Two parking brakes on each machine are closed by air. We need the cup that forms the brake's cylinder, 600 a year.

Measure from the floor of the jaw's recess, which is 70.2 mm across and 2 mm deep; the cup's open end stands in it. The piston's head is 62.9 mm across and 16 mm high, with a 3 mm O-ring for a 63 mm bore. A spring pushes it back until its top rests against the cup at 42 mm. From there it moves 2.4 mm towards the jaw, and more as the linings wear.

A flat cap, 76 mm square with an 8 mm hole in its middle, presses on the cup at 56 mm. Its four M5 screws pass outside on a 58 mm square. Air at 0.65 MPa arrives through a G1/8 elbow with a 6 mm thread, which must enter from the side. Its hexagon, 12.7 mm across flats and 14.7 mm across corners, begins 0.5 mm off the cup's side; sealant in the thread makes it tight. Shop air may be slightly damp.

Air has to enter from the side, yet act behind a piston that rests flat against the roof. That shapes the inside.

The roof is 14 mm thick, enough to take the G1/8 port in its edge. The port's drilling runs inward to a central well, 20 mm across and 10 mm deep, so air reaches the piston's top from the first moment. Above the well 4 mm of metal remain, or 2.6 mm where the drilling runs in, backed by the cap except at the hole in its middle. Even with no backing, 2.6 mm over the whole well would see only 0.75 × 0.65 × (10 / 2.6)² = 7 MPa.

The cup is turned from 6061-T6 bar, 70 mm outside and 56 mm high, then drilled, tapped and hard anodised, so the O-ring runs on a hard surface that does not rust. The 63 mm bore leaves a 3.5 mm wall: 0.65 × 63 / (2 × 3.5) = 6 MPa. It also keeps 3.5 mm between cup and screws. A 1 mm chamfer at the open end leads the O-ring in.

Under a plain square cap the elbow can't be screwed home. The port's axis lies 7 mm below the cap, which stands out 3 mm past the cup, and the hexagon's corners reach 14.7 / 2 = 7.35 mm, so they strike it by 0.35 mm. I therefore ask the cap's designer for a notch in its edge over the port, 32 mm wide and 3 mm deep. It brings that edge back to the cup's side, 0.5 mm short of the hexagon, and also makes room for a spanner. The cap still covers the whole cup, which stays as it is.

CAD program (FreeCAD, mm):

```python
"""Caliper cup. The floor of the jaw's recess is at z = 44, and the cup's open end stands on it."""

import FreeCAD as App
import Part
from FreeCAD import Vector
from math import radians, tan

SMALL_BORE, SMALL_CUP, SMALL_TOP = 63, 70, 100  # the two parking brakes that air closes
CUP_ROOF = 86
CUP_FLOOR = 44
G18 = (9.73, 0.907)
Y = Vector(0, 1, 0)


def profile(*points):
    """Half section from points (r, z)."""
    corners = [Vector(r, 0, z) for r, z in points]
    return Part.Face(Part.makePolygon(corners + corners[:1]))


def core_size(d, pitch):
    """The drill that a hole takes."""
    return round((d - pitch) * 20) / 20


WELL_D = 20
WELL_TOP = SMALL_TOP - 4

edge, bore_edge = 0.5, 1
outer, inner = SMALL_CUP / 2, SMALL_BORE / 2
cup = profile(
    (outer - edge, CUP_FLOOR),
    (outer, CUP_FLOOR + edge),
    (outer, SMALL_TOP - edge),
    (outer - edge, SMALL_TOP),
    (0, SMALL_TOP),
    (0, WELL_TOP),
    (WELL_D / 2, WELL_TOP),
    (WELL_D / 2, CUP_ROOF),
    (inner, CUP_ROOF),
    (inner, CUP_FLOOR + bore_edge),
    (inner + bore_edge, CUP_FLOOR),
).revolve(Vector(0, 0, 0), Vector(0, 0, 1), 360)

r, core = G18[0] / 2, core_size(*G18) / 2
thread, depth = 9, SMALL_CUP / 2 - 4
port = profile(
    (0, -0.5),
    (r, -0.5),
    (r, thread),
    (core, thread),
    (core, depth),
    (0, depth + core * tan(radians(31))),
).revolve(Vector(0, 0, 0), Vector(0, 0, 1), 360)
port.Placement = App.Placement(Vector(0, SMALL_CUP / 2, (CUP_ROOF + SMALL_TOP) / 2),
                               App.Rotation(Vector(0, 0, 1), -Y))

result = cup.cut(port).removeSplitter()
Part.show(result)
```
